A robot lifts cartons of up to 25 kg by suction. This part spreads the vacuum to the cups and holds the two ejectors that make it. It hangs at the end of a 1.7 m arm, where every gram costs torque. 150 a year.

- Eighteen cup fittings, thread G1/8 and 7 mm long, in three rows of six: 44 mm between rows, 46 mm along them, pointing down.
- Two ejector cartridges, thread M20 x 1.5, 85 mm long behind a 25 mm exhaust collar. The exhaust must blow outward at one end.
- A flat lid closes the top. In its middle a boss 100 mm square and an air distributor hang 27 mm below the lid.
- Vacuum 0.6 bar below the air outside.
- The smallest carton is 400 x 300 mm; stay within its outline.
- Carton dust; fitters open it to clean it.

One open box can be chamber, manifold and mount at once, so no hoses run to the cups. I mill it from 6061-T6 plate: 130 x 280 x 39 mm, with a chamber 108 x 258 mm and 31 deep. It weighs about 1.5 kg.

The depth clears the 27 mm that hang from the lid. The width leaves 4 mm on either side of the lid's boss.

The floor is 8 mm, enough for the fittings' 7 mm threads. Vacuum bends it by only 0.5 x 0.06 x 108² / 8² = 5.5 MPa, or about 7 between the holes.

The walls are 11 mm. That gives the ejectors seven turns of thread in the end wall, side by side 56 mm apart, and leaves 3.5 mm on each side of the lid's M4 threads. Twelve of those, blind so that they don't leak, press the lid's gasket evenly and let it be opened for cleaning.

The model, in build123d:

```python
"""Gripper body."""

from typing import NamedTuple
from build123d import *

Y = Vector(0, 1, 0)
Z = Vector(0, 0, 1)
UNDER = (Align.CENTER, Align.CENTER, Align.MAX)
PITCH = {2: 0.4, 3: 0.5, 4: 0.7, 5: 0.8, 6: 1, 8: 1.25, 10: 1.5, 12: 1.75, 20: 2.5}
GRIPPER = (130, 280)
GRIPPER_H = 39
GRIPPER_WALL = 11
GRIPPER_FLOOR = 8
CUP_PITCH = (44, 46)
CUP_ROWS = (3, 6)
G18 = 9.728
G18_PITCH = 0.907
EJECTOR_X, EJECTOR_Z, EJECTOR_THREAD = 28, 23, 20


class Holes(NamedTuple):
    """A row of like holes: their mouths, the way in, and the depth of the full diameter."""

    at: list
    along: Vector
    d: float
    depth: float
    through: bool = True
    thread: float = 0  # tapped so deep; d is then the thread's size
    pitch: float = 0
    counter: tuple = ()  # diameter, depth
    sink: float = 0
    ream: bool = False


def plain(at, along, d, depth, **more):
    return Holes([Vector(p) for p in at], along, d, depth, **more)


def tapped(at, along, m, depth, through=True, pitch=0, **more):
    """A blind thread is drilled three pitches deeper."""
    pitch = pitch or PITCH[m]
    return plain(at, along, m, depth if through else depth + 3 * pitch, through=through, thread=depth, pitch=pitch, **more)


def tap_drill(row):
    return round(row.d - row.pitch + 0.01, 1)


def drill(rows):
    for row in rows:
        with Locations(*[Plane(p, z_dir=-row.along) for p in row.at]):
            out = 0.5 if row.through else 0
            if row.thread and not row.through:
                Cylinder(tap_drill(row) / 2, row.depth, align=UNDER, mode=Mode.SUBTRACT)
            Cylinder(row.d / 2, (row.thread or row.depth) + out, align=UNDER, mode=Mode.SUBTRACT)
            if row.counter:
                Cylinder(row.counter[0] / 2, row.counter[1], align=UNDER, mode=Mode.SUBTRACT)
            if row.sink:
                Cone(row.d / 2, row.sink / 2, (row.sink - row.d) / 2, align=UNDER, mode=Mode.SUBTRACT)


CUPS = [p.position for p in GridLocations(*CUP_PITCH, *CUP_ROWS).locations]
LID_SCREWS = [(side * (GRIPPER[0] - GRIPPER_WALL) / 2, y) for side in (-1, 1) for y in (-130, -68, 0, 68, 130)] + [(0, side * (GRIPPER[1] - GRIPPER_WALL) / 2) for side in (-1, 1)]
CHAMBER, CHAMBER_R = (GRIPPER[0] - 2 * GRIPPER_WALL, GRIPPER[1] - 2 * GRIPPER_WALL), 10


def gripper_body_holes():
    return [tapped([(*p, GRIPPER_H) for p in LID_SCREWS], -Z, 4, 11, through=False), tapped(CUPS, Z, G18, GRIPPER_FLOOR, pitch=G18_PITCH),
            tapped([(side * EJECTOR_X, GRIPPER[1] / 2, EJECTOR_Z) for side in (-1, 1)], -Y, EJECTOR_THREAD, GRIPPER_WALL, pitch=1.5)]


with BuildPart() as part:
    with BuildSketch():
        RectangleRounded(*GRIPPER, 4)
    extrude(amount=GRIPPER_H)
    with BuildSketch(Plane.XY.offset(GRIPPER_FLOOR)):  # the vacuum chamber
        RectangleRounded(*CHAMBER, CHAMBER_R)
    extrude(amount=GRIPPER_H, mode=Mode.SUBTRACT)
    drill(gripper_body_holes())

result = part.part
```
